Totes slide onto a robot's fork a little off centre. A guide on each side of the deck must straighten them, so that they later enter a narrow tray.

Measured from the deck's centre line (y) and the fork's turning axis (x, minus toward the mouth):
- The deck is 3 mm stainless sheet. Its top is flat to y ±193, from x −340 to 218; beyond that it bends down to sides at y ±200. The guides are joined to it for good.
- The tote's foot is 372 mm wide and 14 mm high; above that the tote is 400 mm wide.
- Catch a tote that is 15 mm off, and leave it within 3 mm.
- Arms slide past at y ±217, their lower edges 15 mm above the deck.
- Side force from a 50 kg tote: about 150 N, rubbing at every pick.

Both sides together: 1,000 guides a year.

Only the tote's foot may be touched, so the guide is a low strip, 10 mm high under the 14 mm foot. It is 2 mm stainless 304, like the deck: it welds to it, and needs no coating for totes to rub off.

The straight part has its inner face at y 188. The foot's side is at 186, so a tote ends within 2 mm of centre. Toward the mouth the strip flares out over 75 mm to y 205, which catches a foot up to 19 mm off. Its outer face there still clears the arms by about 10 mm.

The straight run stands on the deck's flat top and stops 4 mm short of its end, so the tote is held straight along its length. The weld stitches go behind the strip, where the tote does not rub.

The deck's flat top alone can't hold the flare. From about x −283 toward the mouth the strip's back is past it, so no stitch to the top reaches there. A tote 15 mm off pushes 44 mm further out: 150 N × 44 mm on a section of 10 × 2²/6 = 6.7 mm³ gives about 990 MPa, and 304 yields near 210 MPa, so the flare would bend open. The deck's designer is therefore asked for a ledge under each flare: 3 mm stainless, flush with the deck's top, from x −340 to −290 and out to y ±210, welded from below to the deck's side. It ends there so that the deck's own screws, at x −280 and y ±213, can still be put in from above. The flare is stitched to the ledge as well, again from behind, from x −310 to −340, so that the push at x −327 comes where the strip is held. The guides must not go on a deck without these ledges.

One bend in a laser-cut strip makes the part. Turned over, it serves the other side.

The part in OpenSCAD (millimetres):

```openscad
// Tote guide.

$fn = 96;

SKIN = 2;
DECK_END = 218;
TOTE_GUIDE = [[-345, 205], [-270, 188], [DECK_END - 4, 188]];  // centres the tote's base within 2 mm
TOTE_GUIDE_H = 10;

function arc(centre, r, from, to) =
    let (steps = ceil($fn * abs(to - from) / 360))
    [for (k = [0 : steps]) let (a = from + (to - from) * k / steps) centre + r * [cos(a), sin(a)]];

// The section of a sheet that lies above the points, with its first leg bent up from a level one. r is the inside radius.
module strip(points, t, r) {
    leg = points[1] - points[0];
    bend = atan2(-leg.y, leg.x);
    centre = points[1] + (r + t) * [tan(bend / 2), 1];
    polygon(concat(
        [points[0]],
        arc(centre, r + t, -90 - bend, -90),
        [points[2], points[2] + [0, t]],
        arc(centre, r, -90, -90 - bend),
        [points[0] + t * [sin(bend), cos(bend)]]
    ));
}

linear_extrude(height = TOTE_GUIDE_H, center = true)
    strip(TOTE_GUIDE, SKIN, SKIN);
```
